Inside a motor, a circuit board holds the optical read head that straddles a code disc. Origin: shaft axis; y points to the cable side.

- The disc, 39 mm across, and its 22 mm hub are already on the shaft. The board comes in along −y, between disc and casting.
- Support: two posts for M2.5 screws at (±26, 0); two 2.01 mm dowels at (±26, −8).
- Read head: 1.5 mm pegs at (±4.2, 18.5); four pins, 2.54 mm apart, centred on (0, 24.5).
- Socket: six pins, 2 mm apart along x, centred on (23.5, 13).
- Room: walls 38 mm from the axis on each side, corners filled by 8.2 mm rounds centred on (±34, ±34). Another plug occupies y above 31.8.
- The head may shift by 0.05 mm at each fit.
- About 90 °C; 5 V; 20,000 a year.

Because hub and disc are already in place, a closed hole round the shaft is impossible. The board has a slot 24 mm wide instead, round at the top and open at the bottom, which passes the 22 mm hub with 1 mm each side.

It is etched and routed from 1.6 mm FR4, which bears 90 °C. The outline is 64 mm wide and runs from y −12 to 28.5, so it stays 3.3 mm below the other plug. The upper corners are cut off by 8 mm; square ones would run into the room's rounded corners.

Screws only clamp, in 2.7 mm holes. Position comes from a 2.05 mm hole and a slot on the dowels, and from 1.55 mm holes for the head's pegs. The dowels stand 52 mm apart, which keeps the board's angle true. But two round holes would allow only 0.04 mm of error in that distance. Drilling can be 0.05 mm out, and from 20 to 90 °C the aluminium casting outgrows the board by about 0.025 mm: 0.075 mm together, so some boards would bind or not take their second dowel. The hole at x = 26 is therefore a slot along x, 2.05 mm wide and 2.4 mm long, which leaves its dowel about 0.2 mm each way. Read head and socket pins have 0.8 mm holes.

The model, in OpenSCAD:

```openscad
// Encoder board. Open at the bottom, so that it slides over the hub, between disc and casting.

$fn = 96;

POST_X = 26;
DOWEL_POST_Y = -8;
DOWEL_D = 2;
BOARD_T = 1.6;
BOARD_W = 64;
BOARD_FROM = -12;
BOARD_TO = 28.5;
BOARD_CORNER = 8;
BOARD_SLOT = 24;
BOARD_HOLE = 2.7;
BOARD_FIT = 0.05;  // its holes over the dowels and the head's pegs
DOWEL_SLOT_L = 2.4;  // along x, for errors and heat in the dowels' spacing
HEAD_PINS = [for (k = [0:3]) [(k - 1.5) * 2.54, 24.5]];
HEAD_PIN_HOLE = 0.8;
HEAD_PEGS = [[-4.2, 18.5], [4.2, 18.5]];
HEAD_PEG_D = 1.5;
SOCKET_AT = [23.5, 13];
ENCODER_WAYS = 6;
SOCKET_PITCH = 2;
SOCKET_PIN_HOLE = 0.8;

function socket_pins(ways, pitch) =
    [for (k = [0:ways - 1]) [(k - (ways - 1) / 2) * pitch, 0]];

SOCKET_PINS = socket_pins(ENCODER_WAYS, SOCKET_PITCH);
POSTS = [[-POST_X, 0], [POST_X, 0]];
DOWEL_POSTS = [for (p = POSTS) [p[0], DOWEL_POST_Y]];

function encoder_board_corners() =
    let (x = BOARD_W / 2)
    [
        [-x, BOARD_FROM],
        [x, BOARD_FROM],
        [x, BOARD_TO - BOARD_CORNER],
        [x - BOARD_CORNER, BOARD_TO],
        [BOARD_CORNER - x, BOARD_TO],
        [-x, BOARD_TO - BOARD_CORNER]
    ];

module holes(points, d) {
    for (p = points)
        translate(p) circle(d = d);
}

module slot(length, d) {
    hull()
        for (side = [-1, 1])
            translate([side * (length - d) / 2, 0]) circle(d = d);
}

module board() {
    linear_extrude(height = BOARD_T)
        difference() {
            polygon(encoder_board_corners());
            circle(d = BOARD_SLOT);
            translate([-BOARD_SLOT / 2, -BOARD_SLOT]) square(BOARD_SLOT);
            holes(POSTS, BOARD_HOLE);
            holes([DOWEL_POSTS[0]], DOWEL_D + BOARD_FIT);
            translate(DOWEL_POSTS[1]) slot(DOWEL_SLOT_L, DOWEL_D + BOARD_FIT);
            holes(HEAD_PEGS, HEAD_PEG_D + BOARD_FIT);
            holes(HEAD_PINS, HEAD_PIN_HOLE);
            translate(SOCKET_AT) holes(SOCKET_PINS, SOCKET_PIN_HOLE);
        }
}

board();
```
